- Carries a disc magnet, 6 × 2.5 mm and magnetised across its diameter, on the end of a thin shaft, so that a sensor above reads the shaft's angle.
- Datum: the shaft's shoulder, z up.
- Shaft: 4 mm across, ending in an M3 stud 5 mm long whose first 1.5 mm has no thread.
- Sensor board: underside at z = 10. The magnet's face must stand 2 mm below it.
- Round it a hollow rotor turns at up to 4,000 rpm. Its recess has a 9 mm bore, from z = −1 to z = 8.
- Fitted and removed from above, with the rotor in place.
- Load: only the magnet's weight and the tightening torque.
- 40 needed each year.

Steel round the magnet would draw its field away from the sensor, so the holder is brass, turned and parted from bar. Thread and magnet seat are cut in one chucking, which keeps the magnet on the shaft's axis.

An outside of 8 mm leaves 0.5 mm to the spinning recess. The height is also 8 mm, which brings the magnet's face flush with the top and 2 mm below the board. The seat is 6.05 mm across and 2.5 mm deep, for a bonded magnet. Beneath it are 5.5 mm of M3 thread, so the 5 mm stud ends before it can push the magnet out and the holder tightens on the shoulder.

No spanner reaches into the recess. A slot 1.5 mm wide and deep crosses the rim instead, for a forked driver that straddles the magnet.

CAD program (CadQuery, mm):

```python
"""Magnet holder."""

import cadquery as cq

FINE_EDGE = 0.3
GLUE = 0.05  # on the diameter of bonded seats
HOLDER_D = 8
HOLDER_H = 8
HOLDER_SLOT = 1.5
MAGNET_D = 6
MAGNET_H = 2.5

holder = (
    cq.Workplane("XY")
    .circle(HOLDER_D / 2)
    .extrude(HOLDER_H)
    .faces(">Z")
    .edges()
    .chamfer(FINE_EDGE)
    .faces(">Z")
    .workplane(origin=(0, 0, HOLDER_H))
    .cboreHole(2 * 1.5, MAGNET_D + GLUE, MAGNET_H)
    .faces(">Z")
    .workplane(origin=(0, 0, HOLDER_H))
    .rect(2 * HOLDER_D, HOLDER_SLOT)  # for a forked driver
    .cutBlind(-HOLDER_SLOT)
)

result = holder
```
